Three fingers of a robot hand close together on one small servo. This part forms their first segments. The datum is the knuckle axis, at the middle of the hand.

- Servo: 18 mm thick, with a rounded nose of 6.5 mm radius about the axis; its case runs straight away from the fingers when they are stretched out. From there they curl by up to 80° toward the palm, which lies on the -x side, and must clear the case all the way. The horn faces are 24 mm apart. Each has two M2 threads, 7 mm deep and 8 mm apart.
- Fingertips: three, 20 mm apart, on one 3 mm pin that lies 27 mm from the knuckle axis and turns in this part. Each tip has a tongue 9 mm thick, rounded to 8 mm radius about the pin.
- Torque: 1 N m at peak.
- Screws: M2 × 12, with no heads standing out at the sides.
- Ten a year, the same part for both hands.

One printed PETG piece carries all three fingers, so they cannot get out of step. The outer two bear on the servo's horns. The middle one has the servo's nose in its way, so it hangs from a 12 × 7 mm bridge between its neighbours.

Each segment is 18 mm wide, which leaves 2 mm between fingers. A 9.6 mm slot takes the tongue with 0.3 mm on each side, and leaves two ears of 4.2 mm. The pin holes are 3.3 mm, so the pin turns freely. At peak torque, a grip close to the pin loads it with 1 / 0.027 = 37 N over three fingers.

The screw heads lie in recesses with 7 mm of plastic under them, and 5 mm of thread enters the horn.

The part is printed on its side. The pin holes then stand upright and come out round, and the layers run along the fingers. The bridge is loaded across the layers, but when the fingers share the grip evenly it carries only a third of the pin force.

The part in build123d (millimetres):

```python
"""Finger base. The first segments of three fingers, bridged; the outer two sit on the servo's horns."""

import math
from collections import namedtuple
from build123d import *

Servo = namedtuple("Servo", "width nose tail thick proud horn circle screw rows across ends")
HAND = Servo(13, 6.5, 22, 18, 3, 12, 8, 2, (13, 19), (0,), (1, -1))
CLEAR = {2: 2.4, 2.2: 2.6, 2.9: 3.4, 3: 3.4, 4: 4.5, 4.8: 5.4, 5: 5.5}  # ISO 273
PIN_FREE = 3.3
PHALANX = 27
FINGER_PITCH = 20
FINGER_W = 18
TONGUE = 9
Y = Vector(0, 1, 0)
Z = Vector(0, 0, 1)
SIDES = (1, -1)
CUT = Mode.SUBTRACT
FAR = 400


def sin(degrees):
    return math.sin(math.radians(degrees))


def cos(degrees):
    return math.cos(math.radians(degrees))


def frame(origin, z=Z, x=None):
    """A place, given by its origin and its z and x directions."""
    return Location(Plane(origin=origin, z_dir=z, x_dir=x))


def cylinders(places, d, start, end, mode=Mode.ADD):
    """A pattern of bosses, each from start to end along its place's z."""
    add([Solid.make_cylinder(d / 2, abs(end - start)).moved(p * Pos(0, 0, min(start, end))) for p in places], mode=mode)


def holes(places, d, start=-FAR, end=FAR):
    cylinders(places, d, start, end, CUT)


def brick(xs, ys, zs):
    (x0, x1), (y0, y1), (z0, z1) = (sorted(v or (-2000, 2000)) for v in (xs, ys, zs))
    return Solid.make_box(x1 - x0, y1 - y0, z1 - z0, Plane((x0, y0, z0)))


def block(xs, ys, zs, mode=Mode.ADD):
    """A pad or pocket between two values on each axis; None runs right through."""
    add(brick(xs, ys, zs), mode=mode)


def both(half):
    return -half, half


def closed(bends):
    """A face whose outline joins corners (one point) and arcs (three points) by straight lines."""
    edges = []
    for this, following in zip(bends, bends[1:] + bends[:1]):
        if len(this) == 3:
            edges.append(Edge.make_three_point_arc(*this))
        if (this[-1] - following[0]).length > 1e-6:
            edges.append(Edge.make_line(this[-1], following[0]))
    face = Face(Wire(edges))
    return face if face.normal_at().Z > 0 else -face


def lobes(circles):
    """The outline that runs anticlockwise round circles (x, y, r); r = 0 is a corner, and a negative r a hollow."""
    normals, bends = [], []
    for (x0, y0, r0), (x1, y1, r1) in zip(circles, circles[1:] + circles[:1]):
        normals.append(math.degrees(math.atan2(y1 - y0, x1 - x0) - math.acos((r0 - r1) / math.hypot(x1 - x0, y1 - y0))))
    for k, (x, y, r) in enumerate(circles):
        first = normals[k - 1]
        turn = (normals[k] - first) % 360 - (360 if r < 0 else 0)
        bends.append([Vector(x + r * cos(first + turn * f), y + r * sin(first + turn * f)) for f in ((0, 0.5, 1) if r else (0,))])
    return closed(bends)


def along_y(face, start, end, mode=Mode.ADD):
    """Extrudes a sketch drawn in (x, z)."""
    extrude(Plane.XZ.offset(-min(start, end)) * face, abs(end - start), dir=Y, mode=mode)


def horn_face(servo):
    return servo.thick / 2 + servo.proud


def horn_holes(servo, at=Location()):
    angles = (90, 270) if servo.circle < 10 else (45, 135, 225, 315)
    return [at * Pos(servo.circle / 2 * cos(a), servo.circle / 2 * sin(a)) for a in angles]


centres, joint = (-FINGER_PITCH, 0, FINGER_PITCH), frame((0, 0, -PHALANX), Y)
with BuildPart() as part:
    for y in centres:
        along_y(lobes([(0, 0, 9), (0, -PHALANX, 8)]), y - FINGER_W / 2, y + FINGER_W / 2)
    block((-6, 6), both(FINGER_PITCH), (-15, -8))
    along_y(lobes([(0, 0, HAND.nose + 1), (12, -3, 0), (12, 12, 0), (-12, 12, 0), (-12, -7, 0)]), *both(horn_face(HAND)), CUT)
    for y in centres:
        block(None, (y - TONGUE / 2 - 0.3, y + TONGUE / 2 + 0.3), (-FAR, 10 - PHALANX), CUT)
    holes([joint], PIN_FREE)
    for s in SIDES:
        seats = horn_holes(HAND, frame((0, s * horn_face(HAND), 0), Y * s, Z))
        holes(seats, CLEAR[2], 0, 30)
        holes(seats, 4.4, 7, 30)

result = part.part
```
